In a robot's wrist, two cross shafts each run in a bearing carrier. One design must serve both places.

Datum: the floor of the gear room, z = 0, inwards positive. Place A has a bore of 48, 15 deep. Beyond it the carrier is also the hinge pin of the housing: a seal lip runs on 48 from z = 18 to 25, and a bearing, 45 × 68 × 12, sits from 26 to 38 and must not creep outwards. It may see 14 kN. In place B the bore is 48 to z = 26.5, then 45.

The shaft runs in two bearings, 15 × 32 × 9, whose outer ends are at z = −6 and z = 40, with a spacer 20 across between. Gears sweep from z = −11 outwards. The gear room has a radius of 34, but in place B a wall stands 26 from the axis, and the two beside it 33.6. That makes 2,000 a year.

The carrier is a stepped sleeve, so it is turned from C45 bar and then drilled.

Its outside does three jobs. The 48 mm length centres it in the housing and carries the seal's lip. At z = 25.7 it steps down to 45 for the hinge bearing, and the step keeps that bearing from creeping outwards. Where the sleeve leaves its bore, 14 kN at a lever of 17 mm gives 14,000 × 17 / 9,770 = 24 MPa.

Inside, a pocket for a 32 mm bearing is turned into each end. The bore between them is 27, which clears the spacer.

A flange, 66 across and 6 thick, takes four M4 screws on a 57 circle. Their heads end at z = −10, 1 mm short of the gears. The full flange would strike the wall in place B, so it is milled flat on two sides, 50 apart. That leaves 1 mm there and 0.6 mm at the round edges, and the same piece fits both places.

The model, in FreeCAD:

```python
"""Cartridge."""

import math

import FreeCAD as App
import Part
from FreeCAD import Vector

TIGHT = 0.02
CLEARANCE = {4: 4.5}
SIDES = (-1, 1)  # of the two flats: toward -x, toward +x


def polar(r, angle):
    return r * math.cos(math.radians(angle)), r * math.sin(math.radians(angle))


def circle_of(d, count):
    """Evenly spaced spots; they straddle the x axis."""
    return [polar(d / 2, 180 / count + 360 * k / count) for k in range(count)]


WRIST_BEARING = (45, 68, 12)
CHEEK_SEAL = (48, 68, 7)

start, end = -6, 40
edge = 0.5  # every outer corner has a lead-in
flange = 66 / 2
seal = (CHEEK_SEAL[0] - TIGHT) / 2
bearing = (WRIST_BEARING[0] - TIGHT) / 2
seat = (32 - TIGHT / 2) / 2
bore = 27 / 2

# the 48 length carries the seal's lip, and the step at its end keeps the hinge bearing from creeping outwards
outside = [
    (flange - edge, start), (flange, start + edge), (flange, -edge), (flange - edge, 0),
    (seal, 0), (seal, 25.7 - edge), (seal - edge, 25.7),
    (bearing, 25.7), (bearing, end - edge), (bearing - edge, end),
]
inside = [
    (seat + edge, start), (seat, start + edge), (seat, 3.1),
    (bore + edge, 3.1), (bore, 3.1 + edge), (bore, 31 - edge), (bore + edge, 31),
    (seat, 31), (seat, end - edge), (seat + edge, end),
]

CARTRIDGE_SCREWS, CARTRIDGE_FLATS = circle_of(57, 4), 50

section = [Vector(r, 0, z) for r, z in outside + inside[::-1]]
profile = Part.Face(Part.makePolygon(section + section[:1]))
cartridge = profile.revolve(Vector(0, 0, 0), Vector(0, 0, 1), 360)

# screws
cuts = [Part.makeCylinder(CLEARANCE[4] / 2, 8, Vector(x, y, start - 1)) for x, y in CARTRIDGE_SCREWS]

# flats
for side in SIDES:
    x0 = min(side * CARTRIDGE_FLATS / 2, side * CARTRIDGE_FLATS)
    cuts.append(Part.makeBox(CARTRIDGE_FLATS / 2, 72, 0.5 - start + 1, Vector(x0, -36, start - 1)))

result = cartridge.cut(cuts)
Part.show(result)
```
